Two fan shafts in a vibraphone are driven from a cross shaft below them, at the same speed, by round belts that make a quarter turn on the way. Each belt needs one of these at both its ends.

- Shaft: 6 mm, with a flat 2 mm from its axis, centred 4 to 5 mm from the bearing-side end of the part.
- Belt: 3 mm round elastomer, running at 11.5 mm radius, its centre 12 mm from that same end. It arrives 7.5 degrees out of the groove's plane and must not climb out.
- Torque: up to 0.24 N·m (4 W at 160 rpm).
- Room: 17 mm radius, 18 mm along the shaft.
- It must come off for service.
- Four an instrument, 1,600 a year.

Equal speed on both shafts means one pulley for all four places. It is turned from 6061-T6, which cuts fast, and anodised.

The belt's slanting approach decides the groove. It is a 60 degree vee, rounded at the bottom to the belt's 1.5 mm radius. At the 28 mm rim it opens to about 6.4 mm, and the belt lies 1 mm below the rim, so a flank guides it back in.

A hub 16 mm across and 8 mm long sits on the bearing side. Its M4 cross hole, 4 mm from the end, takes a set screw that bears on the shaft's flat, so the torque doesn't rely on friction alone. The 5 mm screw stays below the hub's surface. The bore is 6.05 mm, to slide on by hand. Hub and 8 mm rim together take 16 mm of the shaft.

The model, in FreeCAD:

```python
"""Pulley."""

import FreeCAD as App
import Part
from FreeCAD import Vector
from math import cos, radians, sin, tan

SHAFT_D = 6
HUB_D = 16
HUB_L = 8
PULLEY_D, PULLEY_W, BELT_R, BELT_D = 28, 8, 11.5, 3
GROOVE_FLANK = 30  # a wide vee, since the quarter-turn belts run on at 7.5 degrees
GROOVE_AT = HUB_L + PULLEY_W / 2

HUB_BORE_D = 4  # tap
SHAFT_BORE = SHAFT_D + 0.05

flank = radians(GROOVE_FLANK)
root_x = BELT_R - BELT_D / 2 * sin(flank)
root_z = BELT_D / 2 * cos(flank)
mouth_x = BELT_R - BELT_D / 2 / sin(flank) + PULLEY_W
mouth_z = PULLEY_W * tan(flank)

mouth_low = Vector(mouth_x, 0, GROOVE_AT - mouth_z)
root_low = Vector(root_x, 0, GROOVE_AT - root_z)
root_mid = Vector(BELT_R - BELT_D / 2, 0, GROOVE_AT)
root_high = Vector(root_x, 0, GROOVE_AT + root_z)
mouth_high = Vector(mouth_x, 0, GROOVE_AT + mouth_z)

profile = Part.Wire([
    Part.LineSegment(mouth_low, root_low).toShape(),
    Part.Arc(root_low, root_mid, root_high).toShape(),
    Part.LineSegment(root_high, mouth_high).toShape(),
    Part.LineSegment(mouth_high, mouth_low).toShape(),
])
groove = Part.Face(profile).revolve(Vector(0, 0, 0), Vector(0, 0, 1), 360)

hub_bore = Part.makeCylinder(
    HUB_BORE_D / 2, HUB_D, Vector(0, 0, HUB_L / 2), Vector(1, 0, 0)
)

hub = Part.makeCylinder(HUB_D / 2, HUB_L)
rim = Part.makeCylinder(PULLEY_D / 2, PULLEY_W, Vector(0, 0, HUB_L))
shaft_bore = Part.makeCylinder(SHAFT_BORE / 2, HUB_L + PULLEY_W + 2, Vector(0, 0, -1))

pulley = hub.fuse(rim).cut(groove).cut(shaft_bore).cut(hub_bore)

result = pulley
Part.show(result)
```
